On each side of a small driverless truck, an upright post of a light arch stands on a bracket inside the body. Measured from the nose (x) and the middle (y), the bracket joins a mast channel whose front face is at x 170, y 207 to 237, and a steel side wall with its inner face at y 269, which starts at x 136; ahead of that a plastic cover slides past at y 272. The post's foot, 8 thick, lies on top with M8 screws at (88, 212), (123, 212), (153, 212) and (153, 248). Lid supports need M4 at (96, 180) and (140, 180). Cables up to 5 mm thick drop out of the post at (110, 245). A hand on the arch puts up to 66 N m into one bracket. We need 120 a year, for left and right.

The bracket is a cantilever of about 60 mm from the mast to the post, loaded by 66 N m. I cut it from 8 mm S235 plate, so that it can be welded to mast and side wall. The full moment passes the two M8 holes at x 153: 85 mm of steel, 907 mm³, so 73 MPa. The narrowest place is the joint with the mast, 30 mm wide: 320 mm³, so 206 MPa if it took the full moment alone, only an eighth under the 235 MPa at which S235 yields. The weld along the 34 mm of side wall takes a share of that, so it must not be left out.

Eight millimetres also give the M8 screws a full diameter of thread, where a nut would be out of reach. All holes go straight through, so the same piece turned over serves the other side.

The outer edge reaches y 269 only where the side wall stands. Ahead of it the edge steps in to 264, 8 clear of the sliding cover. A 40 x 14 slot under the post lets several cables and their plugless ends through. The free corners are rounded to 8.

The part in CadQuery (millimetres):

```python
"""Arch bracket."""

import cadquery as cq

FORK_WIDE = 163
FORK_GAP = 189
FORK_Y = (FORK_GAP + FORK_WIDE) / 2  # from the truck's middle to the middle of a fork
SPAN = FORK_Y + FORK_WIDE / 2  # half the width over the forks, the carriage and the arch
SIDES = (-1, 1)
DECK_SCREWS = [(x, s * 180) for s in SIDES for x in (96, 140)]
SKIN_T = 4
BODY_HALF = 273
SKIRT_BACK = 136
MAST_FRONT = 170
BRACKET_T = 8
POST_FRONT = 80
POST_DEEP = 60
POST_WIDE = 25
POST_X, POST_Y = POST_FRONT + POST_DEEP / 2, SPAN - POST_WIDE / 2
FOOT_HOLES = [(88, 212), (123, 212), (153, 212), (153, 248)]
POST_WAY = (40, 14)

inner, outer, front = 168, BODY_HALF - SKIN_T, POST_FRONT - 6
bracket = (
    cq.Workplane("XY")
    .polyline([
        (front, inner),
        (MAST_FRONT, inner),
        (MAST_FRONT, outer),
        (SKIRT_BACK, outer),
        (SKIRT_BACK - 10, outer - 5),
        (front, outer - 5),
    ])
    .close()
    .extrude(BRACKET_T)
    .edges("|Z")
    .edges("<X or <Y")
    .fillet(8)
    .faces(">Z")
    .workplane(origin=(0, 0, 0))
    .pushPoints(FOOT_HOLES)
    .hole(8)
    .pushPoints([p for p in DECK_SCREWS if p[1] > 0])
    .hole(4)
    .pushPoints([(POST_X, POST_Y)])
    .slot2D(*POST_WAY)
    .cutThruAll()
)

result = bracket
```
